On the side of a welding robot's turret, a 30 mm hole leads through a 9 mm iron wall into the cable room. A round socket for the wire feeder's lead has to be mounted over it, and the hole closed.

- Datum: the hole's centre; x forward, z up, mm.
- The machined flat round it runs from x −49 to 81 and z −33 to 34. It has M5 threads at x −39 and 69, z ±15.
- Socket: M20 × 1.5 thread, 12 mm long, with a collar outside and a 5 mm thick nut inside, 24 mm across flats.
- Fitters pull on the plug by hand, up to 100 N.
- Spatter and dust outside.
- Quantity: 1,500 a year.

A flat cover does the whole job, so I cut it from 3 mm S235 by laser and paint it. Plate and nut together use 8 of the socket thread's 12 mm. The nut measures 27.7 mm across its corners and sits inside the 30 mm hole, so the plate lies flat on the wall.

The plate is 124 × 50 mm with 4 mm corners and stays on the machined flat. The socket's hole is 20.5 mm, 15 mm to the rear of the plate's middle. Four 5.5 mm holes match the threads.

A hand's pull draws the plate away from the wall, so only the screws hold it, 108 mm apart. As a beam between them it bends about 0.1 mm under 100 N, and the stress beside the socket's hole is 56 N/mm², against the 235 at which S235 yields. Socket and nut are fitted to the plate on the bench, and the plate then goes on from outside with the lead attached.

The part in CadQuery (millimetres):

```python
"""Side plate. The origin is the middle of its back face, 15 mm ahead of the wall hole's centre; x is forward, y up and z outward."""

import cadquery as cq

CLEARANCE = 5.5  # M5
SIDE_L, SIDE_H, SIDE_T = 124, 50, 3

plate = (
    cq.Workplane("XY")
    .rect(SIDE_L, SIDE_H)
    .extrude(SIDE_T)
    .edges("|Z")
    .fillet(4)
)
plate = plate.cut(cq.Workplane("XY").center(-15, 0).circle(20.5 / 2).extrude(SIDE_T))
plate = plate.cut(
    cq.Workplane("XY")
    .rarray(SIDE_L - 16, SIDE_H - 20, 2, 2)
    .circle(CLEARANCE / 2)
    .extrude(SIDE_T)
)

result = plate
```
